The electronics chassis of a diving vehicle hangs from its round rear door by two sheet-metal cheeks, one on each side. This part ties a cheek to the door. Take the cheek's outer face, the door's inner face and the hull's axis as datums.
- Cheek: 2.5 mm aluminium, 87.5 mm from the axis, with 4.5 mm holes 18 and 32 mm from the door, 34 mm below and 26 mm above the axis.
- Door: M5 blind threads 12.5 mm outside the cheek, at 34 and 4 mm below and 26 mm above the axis.
- The folded chassis may be half a millimetre off in width on either side.
- Room: a bore of 234 mm round the axis; a flange of the chassis lies 37.5 mm above the axis.
- Load: 47 N m when the 19 kg chassis is held out by the door, shared by two.
- It also passes heat to the door. The air is dry.
- 4 a year.

Two flat faces at a right angle, four pieces a year: a length of extruded angle, sawn and drilled in a jig, is all it takes. 6063 is the usual alloy for such sections and conducts heat well.

The section is 40 x 20 x 4 mm. The long leg lies on the cheek and covers both columns of M4 holes. The short leg lies on the door; at 20 mm its outer corner still keeps inside the 234 mm bore. The length of 76 mm spans the three door screws and ends 3.5 mm below the chassis flange.

The door holes are 6.6 mm for M5 screws, so each has 0.8 mm of float, which takes up the error in the folded width. The cheek holes are plain 4.5 mm.

Half the load, 23 N m, tips the angle about its lower end and pulls the top screw with some 260 N. That bends the short leg over 8.5 mm: the top screw sits 8 mm from the end and 30 mm from the next screw, so 2.2 N m over a strip of 8 + 15 = 23 mm, 4 mm thick, is about 36 MPa, a small part of yield.

The part in CadQuery (millimetres):

```python
"""Door angle. One stands upright on each cheek. x = 0 is the door's face, y = 0 the cheek's; z = 0 lies 4 mm below the hull's axis."""

import cadquery as cq

CLEAR = {3: 3.4, 4: 4.5, 5: 5.5, 6: 6.6, 8: 9}  # clearance holes, ISO 273
DOOR_ANGLE_W, DOOR_ANGLE_H, DOOR_ANGLE_T, DOOR_ANGLE_L = 40, 20, 4, 76
DOOR_ANGLE_PITCH = 30
DOOR_ANGLE_HOLE = 12.5
CHEEK_HOLES = (18, 32)
SIDES = (-1, 1)

width = DOOR_ANGLE_W
height = DOOR_ANGLE_H
wall = DOOR_ANGLE_T
length = DOOR_ANGLE_L

piece = (
    cq.Workplane("XY")
    .polyline([(0, 0), (width, 0), (width, wall), (wall, wall), (wall, height), (0, height)])
    .close()
    .extrude(length / 2, both=True)
)

door_holes = (
    cq.Workplane("YZ")
    .pushPoints([(DOOR_ANGLE_HOLE, k * DOOR_ANGLE_PITCH) for k in (-1, 0, 1)])
    .circle(CLEAR[6] / 2)
    .extrude(wall)
)
cheek_holes = (
    cq.Workplane("XZ")
    .pushPoints([(u, t * DOOR_ANGLE_PITCH) for u in CHEEK_HOLES for t in SIDES])
    .circle(CLEAR[4] / 2)
    .extrude(-wall)
)

result = piece.cut(door_holes).cut(cheek_holes)
```
